- Ties the low inner side of a fuel tank to a hull frame. Three of these and three ties on the outer side hold each tank.
- Heights are from the frame's top edge here. The tank carries a flat aluminium pad on its upright inner wall, starting 55 above that edge and running 360 up. The part is welded to the pad's face.
- The frame is a 12 mm aluminium plate, square to the pad. One M12 bolt passes through it 30 below its top edge and 27 from the pad's face. Its hole is drilled with the tank in place.
- The brim-full tank weighs 530 kg and must hold at 1 g in any direction.
- Wet bilge; the bolt is reached from a gangway.
- 36 a year.

Six ties share 5.2 kN, so each takes 0.87 kN. I lap a flat plate of 8 mm on the frame and butt its edge on the pad: one laser-cut piece of 5052, with no bend.

Below the pad it is 56 wide, which leaves 29 mm beyond the bolt's centre. It reaches 125 up the pad for the weld and tapers there to 15, since the load fades along the seam. A sideways pull acts 85 below the weld's start: 870 × 85 / 4,180 = 18 MPa.

Fore and aft is the weak way, because the plate bends across its thickness. With 76 free between the bolt's head and the weld, and held flat at both ends, it sees 870 × 76 / 2 / 597 = 55 MPa, close to the 65 of welded 5052. That leaves little for an uneven share between the ties, which is to be tested. The 13 mm hole serves as the guide for drilling the frame.

The model, in build123d:

```python
"""Tank foot. It butts on an inner pad and laps the frame's floor. Y is height here, with the frame's top edge at 630; the pad's face lies at X -262."""

from build123d import *

TANK_Y = (270, 790)
TANK_PAD = (120, 360, 8)
TANK_FOOT = (56, 575, 810)
FOOT_BOLT = (235, 600)


def outline(*points, mode=Mode.ADD):
    add(Face(Wire.make_polygon(points)), mode=mode)


def holes(diameter, points):
    with Locations(*points):
        Circle(diameter / 2, mode=Mode.SUBTRACT)


root, (reach, low, high) = TANK_Y[0] - TANK_PAD[2], TANK_FOOT
with BuildPart() as plate:
    with BuildSketch():
        outline((-root, low), (reach - root, low), (reach - root, (low + high) / 2), (15 - root, high), (-root, high))
        holes(13, [(-FOOT_BOLT[0], FOOT_BOLT[1])])
    extrude(amount=TANK_PAD[2])

result = plate.part
```
